Behind a router module's back plate sit a circuit board, a servo motor and a belt, and they need a cover against chips and hands. Zero is the foot of the plate's front face, on the centre line. The plate and the drive's head on top of it are 100 mm wide, and the plate is 7 thick. M3 threads enter both edges 2.5 mm behind the front face, at heights 195, 253, 311 and 369. The motor reaches 45 mm back and 49 mm sideways; the belt drive behind the plate ends at height 399. A plug 53 mm wide, reaching 31 mm back, must pass out below at height 167, and so must a 3.5 mm cable at 38 mm left and 25 back. A front cover, 103.08 mm inside and with its ceiling at 408, overlaps from the front as far as 15 mm back, from height 234 up. Build 150 a year.

All the faces can be flat, so one folded sheet does it: 1.5 mm 5052-H32, laser-cut, bent to a 2 mm inside radius and powder-coated. No tooling is needed at 150 a year.

The back wall's outer face is 47 mm behind the datum, so its inside clears the motor by about 0.5 mm. The sides lie against the plate's edges, 103 mm over all, and slide inside the front cover only where they are bare: powder adds about 0.07 mm a face, 0.28 in all, and the play is 0.08. Coated all over they bind by 0.2 mm, so each side is masked from its front edge to 15 mm back, inside over its full height and outside from height 234 up. The cover hides the bare strips outside, and 5052 doesn't rust. The roof rises 8 degrees toward the front and ends 11 mm back at height 407.6, which puts 4 mm of it under the cover.

The side holes are 4 mm for M3 screws, because bends scatter more than drilled holes. The floor is cut out 56 mm wide for the plug. An 8 mm hole with a 5 mm slot to the floor's edge takes the cable in its grommet, so the housing comes off without unplugging it.

The part in CadQuery (millimetres):

```python
"""Rear housing. The origin lies level with the floor's underside, 167 above the brief's zero."""

import math
import cadquery as cq

WIDTH = 100
PLATE_T = 7
HALF = WIDTH / 2
SHEET_T, SHEET_R = 1.5, 2
REAR_Y, REAR_Z, REAR_BEND_Z, REAR_SLOPE, REAR_LIP_Y, REAR_FRONT_Y = 47, 167, 399.5, 8, 11, -1
REAR_STEP_Z, REAR_TOP_Z, REAR_GAP, REAR_SCREW_Z = 176, 407, 0.5, 195
REAR_HOLE_D = 4  # for M3, with room for the bends' scatter
PLUG_GAP_W, PLUG_GAP_Y, GROMMET_X, GROMMET_Y, GROMMET_D = 56, 33, -38, 25, 8  # in the floor
SIDE_SCREW_Y, COVER_SCREW_ZS = 2.5, (253, 311, 369)


def polar(r, angle, about=(0, 0)):
    return about[0] + r * math.cos(math.radians(angle)), about[1] + r * math.sin(math.radians(angle))


def brick(x0, x1, y0, y1, z0, z1):
    return cq.Workplane("XY", origin=(x0, y0, z0)).box(x1 - x0, y1 - y0, z1 - z0, centered=False)


SHEET_OUT = SHEET_R + SHEET_T
REAR_BASE_X, REAR_BEND_Y, REAR_FLAP_X = HALF - SHEET_R, REAR_Y - SHEET_OUT, HALF - REAR_GAP
REAR_BASE_Z0, REAR_BASE_Z1 = SHEET_OUT, REAR_BEND_Z - REAR_Z
REAR_KNEE = polar(SHEET_OUT, 90 - REAR_SLOPE, (REAR_BEND_Y, REAR_BASE_Z1))  # where the roof's outer face begins
REAR_ROOF_L = (REAR_KNEE[0] - REAR_LIP_Y) / math.cos(math.radians(REAR_SLOPE))
REAR_FLOOR_L = REAR_BEND_Y - PLATE_T - REAR_GAP


def rear_side(x):
    """A side wall of the rear housing, drawn in y and z, from x outwards to x + SHEET_T."""
    rise = math.tan(math.radians(REAR_SLOPE))
    eave, top = REAR_KNEE[1] + (REAR_KNEE[0] - REAR_BEND_Y) * rise, REAR_TOP_Z - REAR_Z
    step_y, step_z, step_r = PLATE_T + REAR_GAP, REAR_STEP_Z - REAR_Z, 2.5
    return (
        cq.Workplane("YZ", origin=(x, 0, 0))
        .moveTo(step_y, 0)
        .lineTo(REAR_BEND_Y, 0)
        .lineTo(REAR_BEND_Y, eave)
        .lineTo(REAR_BEND_Y - (top - eave) / rise, top)
        .lineTo(REAR_FRONT_Y, top)
        .lineTo(REAR_FRONT_Y, step_z)
        .lineTo(step_y - step_r, step_z)
        .threePointArc(polar(step_r, 45, (step_y - step_r, step_z - step_r)), (step_y, step_z - step_r))
        .close()
        .pushPoints([(SIDE_SCREW_Y, z - REAR_Z) for z in (REAR_SCREW_Z, *COVER_SCREW_ZS)])
        .circle(REAR_HOLE_D / 2)
        .extrude(SHEET_T)
    )


def rear_floor():
    """The rear housing's floor, open for the plug and the cable."""
    edge = REAR_BEND_Y - REAR_FLOOR_L
    plug_gap = brick(-PLUG_GAP_W / 2, PLUG_GAP_W / 2, 0, PLUG_GAP_Y, -1, SHEET_T + 1).edges("|Z").fillet(2)
    grommet = cq.Workplane("XY", origin=(GROMMET_X, GROMMET_Y, -1)).circle(GROMMET_D / 2).extrude(SHEET_T + 2)
    return (
        brick(-REAR_FLAP_X, REAR_FLAP_X, edge, REAR_BEND_Y, 0, SHEET_T)
        .cut(plug_gap)
        .cut(grommet)
        .cut(brick(GROMMET_X - 2.5, GROMMET_X + 2.5, 0, GROMMET_Y, -1, SHEET_T + 1))
    )


def bend_section(workplane, centre, start, angle):
    middle, end = start + angle / 2, start + angle
    return (
        workplane
        .moveTo(*polar(SHEET_R, start, centre))
        .lineTo(*polar(SHEET_OUT, start, centre))
        .threePointArc(polar(SHEET_OUT, middle, centre), polar(SHEET_OUT, end, centre))
        .lineTo(*polar(SHEET_R, end, centre))
        .threePointArc(polar(SHEET_R, middle, centre), polar(SHEET_R, start, centre))
        .close()
    )


housing = brick(-REAR_BASE_X, REAR_BASE_X, REAR_Y - SHEET_T, REAR_Y, REAR_BASE_Z0, REAR_BASE_Z1)
for x, start in ((REAR_BASE_X, 0), (-REAR_BASE_X, 90)):
    section = bend_section(cq.Workplane("XY", origin=(0, 0, REAR_BASE_Z0)), (x, REAR_BEND_Y), start, 90)
    housing = housing.union(section.extrude(REAR_BASE_Z1 - REAR_BASE_Z0))
for x in (HALF, -HALF - SHEET_T):  # masked from the powder as far back as y = 15: inside over the full height, outside from z = 67 up
    housing = housing.union(rear_side(x))

floor_bend = bend_section(cq.Workplane("YZ"), (REAR_BEND_Y, REAR_BASE_Z0), 270, 90).extrude(REAR_BASE_X, both=True)
housing = housing.union(floor_bend).union(rear_floor())

roof_bend = bend_section(cq.Workplane("YZ"), (REAR_BEND_Y, REAR_BASE_Z1), 0, 90 - REAR_SLOPE).extrude(REAR_BASE_X, both=True)
slope = math.radians(REAR_SLOPE)
roof_plane = cq.Plane(origin=(0, *REAR_KNEE), xDir=(0, math.cos(slope), -math.sin(slope)), normal=(1, 0, 0))
roof = (
    cq.Workplane(roof_plane)
    .moveTo(-REAR_ROOF_L / 2, -SHEET_T / 2)
    .rect(REAR_ROOF_L, SHEET_T)
    .extrude(REAR_FLAP_X, both=True)
)
housing = housing.union(roof_bend).union(roof)

result = housing
```
